We need 6,000 axles a year for the small front wheels of a robotic mower. The fork's legs are 3 mm thick, with inner faces 69.2 mm apart and 8.2 mm holes. Between them lies a stack that just fills the space: washers, two 608 bearings with an 8 mm bore, centred 29.5 mm either side of the middle, and a spacer tube. The axle must clamp legs and stack together, so that only the bearings turn. On the outer side a guard plate 2 mm thick, with a 21.4 mm hole round the axle, lies on the leg, and nothing may stand out past it. A stone can push the wheel with 108 N. It runs in wet grass, and staff take the wheel out with hand keys.

The stack has to be squeezed, so the axle must end inside the legs. Their outer faces are 75.2 mm apart; the shank is 74.6 mm long, so the large washer under its M5 screw presses on the leg, and 0.6 mm stays free between washer and shank.

The head is 21 mm wide and 1.5 mm thick. It spreads the clamping over the leg and stays within the guard's hole and thickness. No key can hold a smooth head there: once the clamping is gone, the axle could turn along with its screw, which is set in threadlocker, and the wheel couldn't be taken out. So the head has a hexagon socket for a 4 mm key, 3 mm deep, which runs on into the shank. The shank is 7.96 mm, which slides through the bearings by hand.

Half the 108 N acts 6.6 mm from each leg's middle, or 0.36 N m. Even where the M5 thread hollows the shank that is under 9 MPa. The socket, 4.7 mm across its corners, hollows it less.

Stainless steel 303 resists wet grass and cuts freely. The thread, 13 mm deep, is tapped first, the shank is turned against the tailstock, and the axle is parted off behind its head. Then it is held by its shank, and the head is drilled 4.1 mm wide and 4.5 mm deep and its socket broached; the extra depth takes the chips.

The part in FreeCAD (millimetres):

```python
"""Caster axle. z = 0 is the underside of its head."""

import math
import FreeCAD as App
import Part
from FreeCAD import Vector

FORK_T = 3
FORK_IN = 34.6
CAP_D = 21
CAP_T = 1.5
SOCKET_AF, SOCKET_DEPTH, SOCKET_DRILL = 4.05, 3, 4.5  # for a 4 mm key; drilled deeper, to take the broach's chips


def turned(profile):
    """A solid of revolution about z from corners (r, z)."""
    points = [Vector(r, 0, z) for r, z in profile]
    face = Part.Face(Part.makePolygon(points + points[:1]))
    return face.revolve(Vector(0, 0, 0), Vector(0, 0, 1), 360)


AXLE_L, AXLE_TAP, AXLE_DRILL = 2 * (FORK_IN + FORK_T) - 0.6, 13, 16  # it ends short, so that its screw clamps fork, washers, inner rings and spacer
AXLE_PROFILE = [(0, -AXLE_L), (3.5, -AXLE_L), (3.98, 0.5 - AXLE_L), (3.98, 0), (CAP_D / 2, 0), (CAP_D / 2, CAP_T), (0, CAP_T)]

axle = turned(AXLE_PROFILE)
axle = axle.cut(Part.makeCylinder(5 / 2, AXLE_TAP, Vector(0, 0, -AXLE_L)))
axle = axle.cut(Part.makeCylinder(4.2 / 2, AXLE_DRILL, Vector(0, 0, -AXLE_L)))
axle = axle.cut(Part.makeCylinder(4.1 / 2, SOCKET_DRILL, Vector(0, 0, CAP_T - SOCKET_DRILL)))

# the key's socket; it holds the axle while the screw is turned
radius = SOCKET_AF / math.sqrt(3)
corners = [
    Vector(radius * math.cos(math.radians(60 * k)), radius * math.sin(math.radians(60 * k)), CAP_T - SOCKET_DEPTH)
    for k in range(6)
]
socket = Part.Face(Part.makePolygon(corners + corners[:1])).extrude(Vector(0, 0, SOCKET_DEPTH))
axle = axle.cut(socket).removeSplitter()

result = axle
Part.show(result)
```
